Two reversing buckets on a jet boat must swing 90° in opposite directions, from one servo. Design the gearing between their parallel spindles, which are 34.5 mm apart. One part number for both would be welcome: 300 a year.

Datum is the gear's aft face. From there a spindle, 11.95 mm in diameter, enters to 25 mm. On the port side the servo's 12 mm shaft comes in from the other end, as far as 26 mm; it is 19 mm long and has a 4 mm parallel key. There are 45.2 mm between the spindle's bearing and the servo, and 19.5 mm of radius round each axis.

Each bucket takes up to 13 N m. If one jams, the servo puts its full 36 N m through. The water also pulls each spindle aft with 185 N, and nothing else keeps it in the boat. The bay is dry but salty, and the gears are greased once, at assembly.

Equal and opposite motion at 34.5 mm means two equal spur gears: 23 teeth of module 1.5. The odd count puts a tooth opposite a gap, so two identical gears mesh without being turned to suit. The outside diameter is 37.5 mm, inside the room.

Only one bucket's load crosses the teeth: 13 N m / 17.25 mm = 754 N. On a 14 mm face that bends a tooth to about 100 MPa, and a jam at 36 N m to about 280. Hobbed 42CrMo4 with induction-hardened teeth carries both. Zinc plating and grease keep rust away.

A 24 mm hub makes the gear 44 mm long, so spindle and servo shaft end 1 mm apart inside one 12 mm bore. The keyway is broached right through, as that is the simplest cut, and both gears have it.

A 4 mm cross hole at 19 mm, square to the keyway, takes a pin through the spindle. The pin passes the torque and holds the spindle against the 185 N pull.

The part in CadQuery (millimetres):

```python
"""Gear. Involute spur gear, 20 degrees, with induction-hardened, greased teeth; with an odd count two alike mesh as they lie. The servo's keyed shaft goes into the port one's hub.
The teeth pass one bucket's load at 100 MPa, and the servo's whole limit, against a jammed bucket, at 280"""

import math
import cadquery as cq

SPINDLE_D = 12
GEAR_TEETH, GEAR_MODULE, GEAR_FACE, GEAR_HUB, GEAR_LENGTH, BACKLASH = 23, 1.5, 14, 24, 44, 0.1
GEAR_PIN = 4
GEAR_PIN_AT = 19
GEAR_KEY = 4
GEAR_KEYWAY = 7.8


def spaced(first, last, count):
    return [first + (last - first) * k / (count - 1) for k in range(count)]


pitch, angle = GEAR_TEETH * GEAR_MODULE / 2, math.radians(20)

def flank(r, tooth, side):
    pressure = math.acos(min(pitch * math.cos(angle) / r, 1))
    half = (math.pi * GEAR_MODULE / 2 - BACKLASH) / (2 * pitch) + math.tan(angle) - angle - math.tan(pressure) + pressure
    a = 2 * math.pi * tooth / GEAR_TEETH + side * half
    return r * math.cos(a), r * math.sin(a)

radii = spaced(pitch - 1.25 * GEAR_MODULE, pitch + GEAR_MODULE, 5)
profile = cq.Workplane("XY").moveTo(*flank(radii[0], 0, -1))
for tooth in range(GEAR_TEETH):
    up, down = ([flank(r, tooth, side) for r in radii] for side in (-1, 1))
    profile = (
        profile.spline(up[1:], includeCurrent=True)
        .lineTo(*down[-1])
        .spline(down[-2::-1], includeCurrent=True)
        .lineTo(*flank(radii[0], tooth + 1, -1))
    )

hub = cq.Workplane("XY").circle(GEAR_HUB / 2).extrude(GEAR_LENGTH)
bore = cq.Workplane("XY").circle(SPINDLE_D / 2).extrude(GEAR_LENGTH)
keyway = cq.Workplane("XY").box(GEAR_KEYWAY, GEAR_KEY, GEAR_LENGTH, centered=(False, True, False))
pin = cq.Workplane("XZ", origin=(0, 0, GEAR_PIN_AT)).circle(GEAR_PIN / 2).extrude(GEAR_HUB, both=True)

result = profile.close().extrude(GEAR_FACE).union(hub).cut(keyway).cut(bore).cut(pin)
```
